A satellite receiver stands above a drone on a solid 4 mm rod. This part holds the rod upright on a 2.5 mm plate.

The plate has an 8.4 mm hole, whose centre is 11 mm from the plate's end. A thin M8 nut, 4 mm high, can be reached from below. The rod's lower end should sit 5 mm above the plate. The receiver weighs 45 g and its middle is about 130 mm above the plate. Take 13 g sideways as the worst shock, which gives roughly 0.75 N m at the plate. Rain and vibration are normal. We need 60 a year.

Everything here is round and on one axis, so I turn it from 6061-T6 bar.

An M8 stud, 8 mm long, passes through the plate and the 4 mm nut with 1.5 mm to spare. On a grip of only 2.5 mm, vibration would shake a plain nut loose, so I fit it with medium-strength threadlocker on clean, dry threads. A spanner can still undo it while pliers hold the flange's rim, as the round foot could otherwise turn with the nut. A relief of 6.2 mm diameter under the flange lets the flange seat flat. That is the weakest section: 0.75 N m on 23.4 mm³ gives 32 MPa, which is low for this alloy.

The flange is 18 mm across, so it spreads the load and stays 2 mm inside the plate's end. Above it a cone narrows to an 11 mm neck. The foot is 15 mm high with a bore 10 mm deep, which puts the rod's end at the required 5 mm. The bore is 4.2 mm and leaves 0.1 mm of glue all round.

The model, in CadQuery:

```python
"""Mast foot."""

import cadquery as cq

BOND = 0.1
RELIEF_W = 2
MAST_D = 4
MAST_SEAT = 10
MAST_FOOT_D, MAST_FOOT_T, MAST_NECK_D, MAST_FOOT_H = 18, 4, 11, 15
MAST_STUD, MAST_STUD_L, MAST_RELIEF_D = 8, 8, 6.2  # M8; its nut goes on with threadlocker


def turned(points):
    """A round piece, from the (radius, z) of its half section."""
    return cq.Workplane("XZ").polyline(points).close().revolve(360, (0, 0), (0, 1))


foot = turned([(0, -MAST_STUD_L), (MAST_STUD / 2 - 0.7, -MAST_STUD_L), (MAST_STUD / 2, 0.7 - MAST_STUD_L),
               (MAST_STUD / 2, -RELIEF_W), (MAST_RELIEF_D / 2, -RELIEF_W), (MAST_RELIEF_D / 2, 0), (MAST_FOOT_D / 2, 0),
               (MAST_FOOT_D / 2, MAST_FOOT_T), (MAST_NECK_D / 2, 2 * MAST_FOOT_T), (MAST_NECK_D / 2, MAST_FOOT_H - 1),
               (MAST_NECK_D / 2 - 1, MAST_FOOT_H), (0, MAST_FOOT_H)])
foot = foot.faces(">Z").workplane(origin=(0, 0, MAST_FOOT_H)).hole(MAST_D + 2 * BOND, MAST_SEAT)

result = foot
```
